A depth camera that works in infrared looks out through the sloping nose of a floor robot, and it needs a window that keeps water out. The nose slopes 27° from level and is bowed from side to side, with a radius of about 690 mm seen from above. The seat is the flat floor of a recess 3 mm deep at its middle, 91 × 31 mm with round ends; in its middle is an opening of about 75 × 17 mm. The camera's front is 6 mm behind the seat. There is no load but wiping, splashes with detergent and an occasional scrape along the nose. 4,000 windows are needed each year.

The seat is flat, so the window can be a flat plate, laser-cut from infrared-clear acrylic sheet. That needs no polished mould, and the sheet brings its own clear faces.

The outline is 86 × 26 mm with nearly round ends. It overlaps the opening by about 5 mm at the ends and 4 mm above and below, which is the width of the bond that seals it. Around it 2.5 mm of the recess stay free, so it drops in without fitting.

At 2 mm thick it lies 1 mm below the surface of the nose in the middle. At its ends the bowed nose has fallen away by 43² / (2 × 690) × sin 27° = 0.6 mm, which leaves 0.4 mm, less the thickness of the bond. With a bond thinner than that, a wide flat board that scrapes along the nose rubs on the skin and not on the window. A narrow straight edge that lies level across the recess rests on the rim at both ends, only 0.2 mm above the window, so with the bond under it the window can still be scraped there. The sheet must therefore become 1.5 mm thick instead of the 2 mm drawn here: it then lies 0.2 + 0.5 = 0.7 mm below such an edge, and on a bond of at most 0.5 mm it stays clear.

The model, in FreeCAD:

```python
"""Nose window."""

import FreeCAD as App
import Part
from FreeCAD import Vector

NOSE_WINDOW = (82, 22, 10.9)


def oblong(w, h, r, grow=0):
    """A rounded rectangle about the origin, grown outward on every side."""
    x, y, r = w / 2 + grow, h / 2 + grow, r + grow
    u, v = x - r, y - r
    up = Vector(0, 0, 1)
    edges = [
        Part.makeCircle(r, Vector(u, v, 0), up, 0, 90),
        Part.makeLine(Vector(u, y, 0), Vector(-u, y, 0)),
        Part.makeCircle(r, Vector(-u, v, 0), up, 90, 180),
        Part.makeLine(Vector(-x, v, 0), Vector(-x, -v, 0)),
        Part.makeCircle(r, Vector(-u, -v, 0), up, 180, 270),
        Part.makeLine(Vector(-u, -y, 0), Vector(u, -y, 0)),
        Part.makeCircle(r, Vector(u, -v, 0), up, 270, 360),
        Part.makeLine(Vector(x, -v, 0), Vector(x, v, 0)),
    ]
    return Part.Face(Part.Wire(edges))


def make_nose_window():
    return oblong(*NOSE_WINDOW, grow=2).extrude(Vector(0, 0, 2))


result = make_nose_window()
Part.show(result)
```
